- The replaceable end of a gripper jaw that goes into soil and closes under a weed.
- Three jaws stand round one axis, pivots on a 35 mm radius. Open, each tip is upright with its gripping face 26 mm from the axis; it swings in by 13 degrees.
- Datum: the jaw's pivot. The tip's point is to be 115 mm below it.
- The jaw, 8 mm thick, offers a flat seat 7 mm behind the gripping face, from 20 to 46 mm below the pivot, with a step above it. M4 threads at 26.5 and 39.5 mm.
- The lift pushes all three down with 110 N, 300 N at peak, until their points are 67 mm deep in level soil. Each tip grips with 36 N, 63 N at peak, 15 mm above its point.
- Tilled soil with grit, always damp.
- 75 a year, without spares.

With only 110 N to push three tips in, the section facing the soil must be small. Each is a spade 14 mm wide and 1.5 mm thick on a rib of 2.5 x 7 mm: 35 mm², or 104 for three, which gives 1.1 MPa. In the last 4 mm of depth the stem's flare goes in too, up to 6.25 mm wide: 55 mm² each, 166 for three, which leaves 0.66 MPa, or 1.8 at the lift's peak.

The rib stands edge-on to the gripping force. At peak, 63 N × 46 mm bends it with 2,900 / 20.4 = 142 MPa.

The spade widens from a 0.8 mm point to 14 mm over 17 mm. At 13 degrees of swing, that slope makes neighbouring edges almost meet, so the three close to a pyramid under the root. Four grooves, 0.4 mm deep, help the face hold.

The top is a pad 10 mm wide with two 4.5 mm holes. It ends 95 mm above the point, under the jaw's step, which takes the push instead of the screws.

It is milled from stainless 420 and hardened to 50 HRC against grit.

The part in FreeCAD (millimetres):

```python
"""Jaw tip."""

import math

import FreeCAD as App
import Part
from FreeCAD import Vector


def span(size, middle=0):
    return (middle - size / 2, middle + size / 2)


CLEAR = {3: 3.4, 4: 4.5, 5: 5.5, 6: 6.6, 8: 9, 10: 11}
JAW_L = 115
SHANK_END = (-20, -46)
TIP_DEEP, TIP_RIB, TIP_ROOT, TIP_PAD, TIP_POINT, SPADE = 7, 2.5, 0.5, 10, 0.8, (14, 17, 1.5)
TIP_H = JAW_L + SHANK_END[0]
PAD_BOLTS = (-26.5, -39.5)
TIP_GROOVE, TIP_GROOVES = (2, 0.4), (8, 12, 16, 20)


def block(x, y, z):
    """A box between the given limits."""
    return Part.makeBox(x[1] - x[0], y[1] - y[0], z[1] - z[0], Vector(x[0], y[0], z[0]))


def outline(*corners):
    """A face through the corners; a third number rounds that corner."""
    points = [Vector(c[0], c[1], 0) for c in corners]
    bends = []
    for i, corner in enumerate(corners):
        p = points[i]
        if len(corner) == 2:
            bends.append((p,))
            continue
        r = corner[2]
        back = (points[i - 1] - p).normalize()
        ahead = (points[(i + 1) % len(points)] - p).normalize()
        half = back.getAngle(ahead) / 2
        reach = r / math.tan(half)
        inward = (back + ahead).normalize()
        bends.append((p + back * reach, p + inward * (r / math.sin(half) - r), p + ahead * reach))

    edges = []
    for i, bend in enumerate(bends):
        if len(bend) == 3:
            edges.append(Part.Arc(*bend).toShape())
        edges.append(Part.LineSegment(bend[-1], bends[(i + 1) % len(bends)][0]).toShape())
    return Part.Face(Part.Wire(edges))


def mirrored(*corners):
    return [*corners, *[(-c[0], *c[1:]) for c in corners[::-1]]]


def slab(face, limits):
    return face.translated(Vector(0, 0, limits[0])).extrude(Vector(0, 0, limits[1] - limits[0]))


def tip_stem():
    """From the rib up to the pad that is screwed to the jaw."""
    pad = JAW_L + SHANK_END[1]
    return [(TIP_RIB / 2, pad - 6, 8), (TIP_PAD / 2, pad + 2, 4), (TIP_PAD / 2, TIP_H)]


def rib_outline():
    return outline(*mirrored((TIP_POINT / 2, 0), (TIP_RIB / 2, SPADE[1] * (TIP_RIB - TIP_POINT) / (SPADE[0] - TIP_POINT)), *tip_stem()))


def jaw_tip_outline():
    wide, high, _ = SPADE
    return outline(*mirrored((TIP_POINT / 2, 0), (wide / 2, high), (wide / 2, high + 5, 2), (TIP_RIB / 2, high + 11, 4), *tip_stem()))


TIP_HOLES = [(0, JAW_L + y, 0) for y in PAD_BOLTS]


def make_jaw_tip():
    """A grooved spade on a thin rib, with its point at the origin. Open, it stands upright and goes in edge first; shut, the three spades make a pyramid under the weed's crown."""
    wide, deep = TIP_GROOVE
    spade = slab(jaw_tip_outline(), (0, SPADE[2]))
    rib = slab(rib_outline(), (SPADE[2], TIP_DEEP))
    tip = spade.fuse(rib).removeSplitter()

    # The roots of the rib, along both sides of the spade's top
    roots = [
        e for e in tip.Edges
        if abs(abs(e.CenterOfMass.x) - TIP_RIB / 2) < 1e-3 and abs(e.CenterOfMass.z - SPADE[2]) < 1e-3
    ]
    tip = tip.makeFillet(TIP_ROOT, roots)

    cuts = [block(span(2 * SPADE[0]), span(wide, y), (0, deep)) for y in TIP_GROOVES]
    cuts += [Part.makeCylinder(CLEAR[4] / 2, TIP_DEEP, Vector(*p)) for p in TIP_HOLES]
    return tip.cut(cuts).removeSplitter()


result = make_jaw_tip()
Part.show(result)
```
